- A trim piece on the right edge of a toy robot's belly. It should make the belly taper from a wide foot to nothing.
- Datum: the centre of the one stud that holds it, on the seating plane. The stud is 4.8 by 1.7 mm. X runs up the belly, y outward.
- A plate 3.2 mm thick lies alongside, with its edge at y = -4.1. The trim should lie flush with it. Below x = 4 the neighbour's face slopes away, to 2.7 mm at x = -3.9.
- A round tube of 3.8 mm radius stands at x = 32, y = 0.
- Outward there is free space.
- It carries no load beyond a child's push or pull of up to 35 N.
- One per kit: 30,000 a year.

With a single stud to hold it, the piece must grip there and be guided elsewhere. Four walls close on the stud, 4.74 mm apart, which is 0.06 mm tight. The straight inner side runs 0.2 mm from the neighbouring plate and keeps the wing from turning inward.

It is 3.2 mm thick, to lie flush. Below x = 4, where the neighbour slopes away, a flat top would stand proud by up to 0.5 mm. There the top slopes too, down to 2.7 mm at the end. A stud's room 2.1 mm deep would leave a roof of only 0.7 mm under the slope, so it is 1.8 mm deep: that still takes the 1.7 mm stud and leaves a roof of 1.0 mm. From 7.8 mm wide at the stud it narrows to 1.0 mm at x = 28, which stops just short of the tube. A sharper point would be fragile and hard to fill.

Past the stud, a second hollow follows the taper, 2.1 mm deep under a 1.1 mm roof. If it ended at x = 14, the solid tip would start 4.9 mm wide and 3.2 mm thick, twice the walls that feed it, and its top would sink. Between two walls the hollow would close at x = 21, where the tip is still 3 mm wide. So the inner wall ends at x = 14, and the hollow runs on to x = 26, open toward the neighbouring plate, with a wall of 1.5 mm on the outer side only. At x = 26 the tip is down to 1.6 mm wide, and the rest stays solid. The roof's edge still runs along the plate, and the mould's parting line steps up to it. The hollow's walls lean by 3 degrees, so that the mould's halves don't rub where they shut at the step.

ABS gives the stud grip. The mould parts at the rim, needs no slides, and is gated at the wide end so that the plastic flows toward the thin one. One stud stands upright on top. Its foot reaches down to the slope, and its top is 4.9 mm above the seating plane, as on a flat plate.

CAD program (OpenSCAD, mm):

```openscad
// Right wing.

$fn = 96;
eps = 0.01;

U = 8;  // pitch of studs and holes
PLAY = 0.2;  // every piece is this much under its grid size
CLUTCH = 0.06;
DRAFT = 0.6;
SHUT_OFF = 3;  // degrees, where steel shuts on steel
PLATE = 3.2;
STUD_D = 4.8;
STUD_H = 1.7;
STUD_SEAT = STUD_D - CLUTCH;
WALL = (U - PLAY - STUD_SEAT) / 2;  // a brick's wall presses on the stud inside it
ROOF = 1.1;
ROOM = PLATE - ROOF;  // depth of the hollow past the stud

half = (U - PLAY) / 2;
outline = [[-half, -half], [3.5 * U, -half], [3.5 * U, 1 - half], [half, half], [-half, half]];
room = [[half, -U], [3.5 * U, -U], [3.5 * U, 1 - half - WALL], [half, half - WALL]];
inner_wall = [[half - 1, -U - 1], [14, -U - 1], [14, WALL - half], [half - 1, WALL - half]];

// The plate's body, drafted inward toward the top
module body() {
    hull() {
        linear_extrude(eps) polygon(outline);
        translate([0, 0, PLATE - eps])
            linear_extrude(eps) offset(delta = -PLATE * tan(DRAFT)) polygon(outline);
    }
}

// Everything above the slope that falls by 0.5 per pitch
module above_slope() {
    rotate([90, 0, 0])
        linear_extrude(2 * U, center = true)
            polygon([[-U / 2, PLATE - 0.5], [1.5 * U, PLATE + 0.5], [-U / 2, PLATE + 0.5]]);
}

// A stud with its foot down to z = 0
module stud() {
    r = STUD_D / 2;
    top = PLATE + STUD_H;
    rotate_extrude()
        polygon([[0, 0], [r, 0], [r, top - 0.2], [r - 0.2, top], [0, top]]);
}

// The underside's room for one stud
module stud_room() {
    side = U - PLAY - 2 * WALL;
    translate([-side / 2, -side / 2, -eps])
        cube([side, side, STUD_H + 0.1 + eps]);
}

// The hollow has an inner wall up to x = 14; from there to x = 26 it is open toward the neighbouring plate
module hollow() {
    draw_in = ROOM * tan(SHUT_OFF);
    difference() {
        hull() {
            translate([0, 0, -eps]) linear_extrude(eps) polygon(room);
            translate([0, 0, ROOM - eps])
                linear_extrude(eps) offset(delta = -draw_in) polygon(room);
        }
        // the wall thickens upward, round its free corner
        hull() {
            translate([0, 0, -2 * eps]) linear_extrude(2 * eps) polygon(inner_wall);
            translate([0, 0, ROOM])
                linear_extrude(eps) offset(r = draw_in) polygon(inner_wall);
        }
    }
}

difference() {
    union() {
        difference() {
            body();
            above_slope();  // below x = 4 the top slopes with the neighbour's
        }
        stud();  // the upper stud's foot goes through the slope
    }
    stud_room();
    hollow();
}
```
